To find the zero position of a robot's turning column, a sprung pin in the column drops into a mark on something fixed to the base, and that fixed part is wanted here, 1,500 a year. It stands on the base at z = 32, in a 20 mm bore 7 mm deep, 299 mm from the turning axis, and an M12 screw comes up from below through the 9 mm of iron under that bore. The pin's tip waits at z = 476.5 straight above; the column's disc turns with its underside at z = 480, and a band with its screw heads turns out to radius 282. While it finds the mark, the pin may push sideways with 10 N.

The mark has to stay still at the end of a 443 mm cantilever, so stiffness sets the diameter. A 25 mm steel bar bends by 10 × 443³ / (3 × 210,000 × 19,175) = 0.07 mm under the pin's side force; a 16 mm bar would bend by 0.43 mm. At 25 mm it still clears the turning screw heads by 4.5 mm.

The top is at z = 475. That is 5 mm under the disc and 1.5 mm below the waiting pin, so nothing touches in normal running. A 6 mm drilled notch in the end face catches the pin.

Bright C45 bar already has the right outside, so only the ends are turned. A 20 mm spigot, 6 mm long, centres the post in its bore and lets the shoulder seat before the spigot touches the bottom. One M12 thread in its foot holds it, with no flange that would need room on the base. It is painted against rust, but the spigot, the shoulder, the thread and the notch stay bare: the spigot has only 0.02 mm of play in its bore, and a coat 0.05 mm thick would add 0.1 mm to its diameter. In the notch, uneven paint would shift the zero, so a film of grease keeps the rust out there.

CAD program (build123d, mm):

```python
"""Zeroing post. z = 0 is its shoulder, which stands on the base at the brief's z = 32; the spigot points down, to -z."""

import math
from collections import namedtuple
from build123d import *

LEAD_IN = 0.5
BUSH_PLAY = 0.02  # clearance on the diameter, here of the spigot in its bore
PITCH = {3: 0.5, 4: 0.7, 5: 0.8, 6: 1, 8: 1.25, 10: 1.5, 12: 1.75, 14: 1.5, 23: 1, 25: 1.5, 27: 1}
TAP_DRILL = {3: 2.5, 4: 3.3, 5: 4.2, 6: 5, 8: 6.8, 10: 8.5, 12: 10.2, 14: 12.5}
FOOT_T = 32
POST_D = 25
POST_TOP = 475
POST_SPIGOT = (20, 6)
Z = Vector(0, 0, 1)
CUT = Mode.SUBTRACT
Hole = namedtuple("Hole", "at d depth tap thread flat", defaults=(0, 0, False))  # at: its z points out of the mouth
Seat = namedtuple("Seat", "at steps cored over")  # steps: (diameter, depth); over: how much metal stands above its face


def cos(degrees):
    return math.cos(math.radians(degrees))


def tan(degrees):
    return math.tan(math.radians(degrees))


def up(z):
    return Pos(0, 0, z)


FLIP = Rot(180, 0, 0)


def rod(d, z0, z1, place=Pos()):
    return place * Solid.make_cylinder(d / 2, abs(z1 - z0), Plane.XY.offset(min(z0, z1)))


def block(x0, x1, y0, y1, z0, z1):
    return Solid.make_box(x1 - x0, y1 - y0, z1 - z0, Plane((x0, y0, z0)))


def turned(points, place=Pos(), angle=360):
    """The section (radius, z) swept round z."""
    return place * Solid.revolve(Face(Wire.make_polygon([(r, 0, z) for r, z in points])), angle, Axis.Z)


def broken(points, size=LEAD_IN):
    """The same section, drawn anticlockwise, with its outside corners chamfered."""
    out = []
    for a, b, c in zip(points[-1:] + points[:-1], points, points[1:] + points[:1]):
        u, v = Vector(b) - Vector(a), Vector(c) - Vector(b)
        if b[0] > 0 and u.cross(v).Z > 0 and abs(u.dot(v)) < 1e-9 and min(u.length, v.length) > 2 * size:
            out += [tuple(Vector(b) - u.normalized() * size)[:2], tuple(Vector(b) + v.normalized() * size)[:2]]
        else:
            out.append(b)
    return out


def washer(bore, d, z0, z1, edge=0):
    points = [(bore / 2, z0), (d / 2, z0), (d / 2, z1), (bore / 2, z1)]
    return turned(broken(points, edge) if edge else points)


def wrap(circles, grow=0):
    """Round circles (u, v, radius; negative for a hollow corner), anticlockwise: each arc's start, middle, end and radius."""
    circles = [(u, v, r + grow) for u, v, r in circles]
    ways = [math.atan2(b[1] - a[1], b[0] - a[0]) - math.acos((a[2] - b[2]) / math.hypot(b[0] - a[0], b[1] - a[1])) for a, b in zip(circles, circles[1:] + circles[:1])]
    arcs = []
    for (u, v, r), a, b in zip(circles, ways[-1:] + ways[:-1], ways):
        sweep = (b - a) % math.tau if r > 0 else -((a - b) % math.tau)
        arcs.append((*[(u + r * math.cos(a + sweep * f), v + r * math.sin(a + sweep * f)) for f in (0, 0.5, 1)], r))
    return arcs


def outline(circles, grow=0):
    arcs, edges = wrap(circles, grow), []
    for arc, after in zip(arcs, arcs[1:] + arcs[:1]):
        edges += [Edge.make_three_point_arc(*arc[:3]), Edge.make_line(arc[2], after[0])]
    return Wire(edges)


def prism(circles, z0, z1, place=Pos(), grow=0, draft=0):
    """The outline from z0 to z1, narrowing toward z1 by the draft."""
    if not draft:
        return place * Solid.extrude(up(z0) * Face(outline(circles, grow)), Z * (z1 - z0))
    return place * Solid.extrude_taper(up(z0) * Face(outline(circles, grow)) if z1 > z0 else -(up(z0) * Face(outline(circles, grow))), Z * (z1 - z0), draft)


def tapped(places, m, thread, through=0):
    return [Hole(p, TAP_DRILL[m], through or thread + math.ceil(2 * PITCH[m]), m, thread) for p in places]


def bored(places, d, depth, flat=False):
    return [Hole(p, d, depth, flat=flat) for p in places]


def notch(place):
    return bored([place], 6, 1)


def hole_shape(h):
    point = 0 if h.flat else h.d / 2 / tan(59)
    thread = [(h.d / 2, -h.thread), (h.tap / 2, -h.thread)] if h.tap and h.thread < h.depth else [(h.tap / 2, -h.depth)] if h.tap else []
    return turned([(0, -h.depth - point), (h.d / 2, -h.depth), *thread, ((h.tap or h.d) / 2, LEAD_IN), (0, LEAD_IN)], h.at)


def seat_shape(s):
    """A face or a stepped bore; each bore has a lead-in."""
    points, top = [(0, s.over)], s.over
    for d, depth in s.steps:
        points += [(d / 2 + LEAD_IN, top), (d / 2, top - LEAD_IN)] if top <= 0 else [(d / 2, top)]
        points.append((d / 2, top := -depth))
    return turned(points + [(0, top)], s.at)


def machine(*features):
    """Cuts seats and holes from the part that is being built."""
    for group in features:
        add([seat_shape(f) if isinstance(f, Seat) else hole_shape(f) for f in group], mode=CUT)


def spline_flanks(s, play=0):
    """The root, pitch and tip point of each flank, anticlockwise; a tooth stands on +x."""
    pitch = s.module * s.teeth / 2
    base = pitch * cos(20)
    involute = lambda r: math.tan(math.acos(min(base / r, 1))) - math.acos(min(base / r, 1))
    half = lambda r: (math.pi * s.module / 4 + play / 2) / pitch + involute(pitch) - involute(r)
    radii = [pitch + h * s.module for h in (-1.25, 0, 1.25)]
    return [[(r * math.cos(a := math.tau * k / s.teeth + side * half(r)), r * math.sin(a)) for r in radii[::-side]] for k in range(s.teeth) for side in (-1, 1)]


def splined(s, z0, z1, play=0):
    flanks = spline_flanks(s, play)
    edges = [e for a, b in zip(flanks, flanks[1:] + flanks[:1]) for e in (Edge.make_three_point_arc(*a), Edge.make_line(a[2], b[0]))]
    return Solid.extrude(up(z0) * Face(Wire(edges)), Z * (z1 - z0))


def spline_d(s):
    return s.module * (s.teeth + 2)


SIDE = Plane.YZ.location  # u along y, v along z, depth along x
Flat = namedtuple("Flat", "z0 z1 x")
Groove = namedtuple("Groove", "z0 z1 d")
Teeth = namedtuple("Teeth", "z0 z1 splines")


def stepped(outside, inside):
    """A section from diameters and the z at which each ends: (z0, d, z1, d, z2, ...)."""
    line = lambda row: [(row[k] / 2, row[k + j]) for k in range(1, len(row), 2) for j in (-1, 1)]
    return broken(line(outside) + line(inside)[::-1], LEAD_IN - 0.2)


def lathe_piece(section, cuts=(), holes=()):
    with BuildPart() as piece:
        with BuildSketch(Plane.XZ):
            Polygon(*section, align=None)
        revolve(axis=Axis.Z)
        for cut in cuts:
            if isinstance(cut, Flat):
                add(block(cut.x, 40, -40, 40, cut.z0, cut.z1), mode=CUT)
            elif isinstance(cut, Groove):
                add(washer(cut.d, cut.d + 20, cut.z0, cut.z1), mode=CUT)
            elif isinstance(cut, Teeth):
                add(rod(2 * spline_d(cut.splines), cut.z0, cut.z1) - splined(cut.splines, cut.z0, cut.z1), mode=CUT)
            else:
                add(prism([(0, z, cut.width / 2) for z in (cut.z0, cut.z1)], cut.x, cut.x + 40, SIDE), mode=CUT)
        if holes:
            machine(holes)
    return piece.part


POST_L = POST_TOP - FOOT_T
ZEROING_POST = (stepped((-POST_SPIGOT[1], POST_SPIGOT[0] - BUSH_PLAY, 0, POST_D, POST_L), (-POST_SPIGOT[1], 0, POST_L)), [], tapped([up(-POST_SPIGOT[1]) * FLIP], 12, 23) + notch(up(POST_L)))

result = lathe_piece(*ZEROING_POST)
```
